Where a drone's leg meets its skid, this part joins the two tubes at a right angle. Distances run up the leg from the skid's axis.

- The skid tube is 16 mm across and passes straight through. It has a 2.9 mm cross hole at the leg's axis, square to both tubes.
- The leg tube is 25 mm outside and 23 mm inside, and ends at 14 mm. Its 2.9 mm cross hole is at 28 mm, parallel to the skid's.
- M2.5 bolts are 25 mm long for the skid and 35 mm for the leg, with lock nuts.
- The ground lies 13 mm below the skid's axis, and the leg leans 20° from upright.
- A landing brings 135 N up through the joint.
- Grass, dust and humid air; 600 a year.

Closed sockets hold a tube all round and can't spring open as split clamps can, so one moulding in PA6-GF30 encloses both tubes. That takes three slides, two for the skid's bore and one for the leg's. Both tubes are bonded in, and the bolts pin them.

The leg's socket is 25.2 mm wide and 26 mm deep, and ends in a shoulder at 14 mm that takes the landing's push. A collar 32 mm across stiffens its mouth. The skid's bore is 16.2 mm over a length of 40 mm. Walls are about 2.5 mm, and a hollow under the leg keeps the middle from becoming a thick lump that would sink.

Round the skid the body is 21 mm across, which leaves 2.5 mm above the ground. Small flat pads carry the bolts' heads and nuts. The skid's bore has no draft under its pads, so the tube fits snugly at the bolt.

The model, in FreeCAD:

```python
"""Skid tee. In one piece, closed round both tubes: the skid lies along x, the leg along y. Both are bonded in, and a snug bolt pins each."""

import math
import FreeCAD as App
import Part
from FreeCAD import Vector

CORE_LEAN = math.tan(math.radians(0.5))
M25_CLEAR = 2.9
TUBE_D = 25
TUBE_WALL = 1
SKID_D = 16
SOCKET_BORE = 25.2
SPOT_D = 8
TEE_H, TEE_HALF, TEE_WALL, TEE_SEAT, TEE_BOLT, TEE_PAD = 40, 20, 2.5, 14, 28, 0.2
TEE_COLLAR_D, TEE_COLLAR_L, TEE_LEAD, SKID_BORE = 32, 5, 0.5, SKID_D + 0.2
TEE_FLOOR = (9.8, 6.5)  # radius and height of the hollow under the leg
TEE_PADS = [(y, d / 2 + TEE_WALL + TEE_PAD) for y, d in ((0, SKID_D), (TEE_BOLT, TUBE_D))]

X, Y, Z = Vector(1, 0, 0), Vector(0, 1, 0), Vector(0, 0, 1)


def turned(points, axis):
    """The closed profile in the XY plane, revolved about an axis through the origin."""
    wire = Part.makePolygon([Vector(x, y, 0) for x, y in points + points[:1]])
    return Part.Face(wire).revolve(Vector(0, 0, 0), axis, 360)


def skid_cylinder():
    """The outside of the tee round the skid."""
    return Part.makeCylinder(SKID_D / 2 + TEE_WALL, 2 * TEE_HALF, Vector(-TEE_HALF, 0, 0), X)


def tee_leg_core():
    """The leg's bore with its lead-in and its shoulder."""
    bore = SOCKET_BORE / 2
    mouth = bore + (TEE_H - TEE_SEAT) * CORE_LEAN
    core = turned([(0, TEE_FLOOR[1]), TEE_FLOOR, (TUBE_D / 2 - TUBE_WALL, TEE_SEAT), (bore, TEE_SEAT), (mouth, TEE_H - TEE_LEAD),
                   (mouth + TEE_LEAD, TEE_H), (0, TEE_H)], Y)
    return core.cut(skid_cylinder())


def tee_skid_core():
    """One half of the skid's bore, with its lead-in; under the bolt's pads it has no draft."""
    mouth = SKID_BORE / 2 + TEE_HALF * CORE_LEAN
    return turned([(0, 0), (TEE_HALF, 0), (TEE_HALF, mouth + TEE_LEAD), (TEE_HALF - TEE_LEAD, mouth), (SPOT_D / 2, SKID_BORE / 2), (0, SKID_BORE / 2)], X)


leg, skid, outside, collar = tee_leg_core(), tee_skid_core(), TUBE_D / 2 + TEE_WALL, TEE_COLLAR_D / 2
tee = turned([(0, 0), (SKID_D / 2 + TEE_WALL - 1, 0), (outside, TEE_SEAT - 1), (outside, TEE_H - TEE_COLLAR_L - 0.5), (collar, TEE_H - TEE_COLLAR_L),
              (collar, TEE_H - TEE_LEAD), (collar - TEE_LEAD, TEE_H), (0, TEE_H)], Y)
tee = tee.fuse(skid_cylinder()).removeSplitter()
for y, height in TEE_PADS:
    for direction in (Z, -Z):
        tee = tee.fuse(Part.makeCone(SPOT_D / 2 + 0.5, SPOT_D / 2, height, Vector(0, y, 0), direction))
tee = tee.removeSplitter()
tee = tee.cut(leg).cut(skid)
tee = tee.cut(skid.rotated(Vector(0, 0, 0), Y, 180)).removeSplitter()
for y, _ in TEE_PADS:
    tee = tee.cut(Part.makeCylinder(M25_CLEAR / 2, 2 * TUBE_D, Vector(0, y, -TUBE_D)))

result = tee.removeSplitter()
Part.show(result)
```
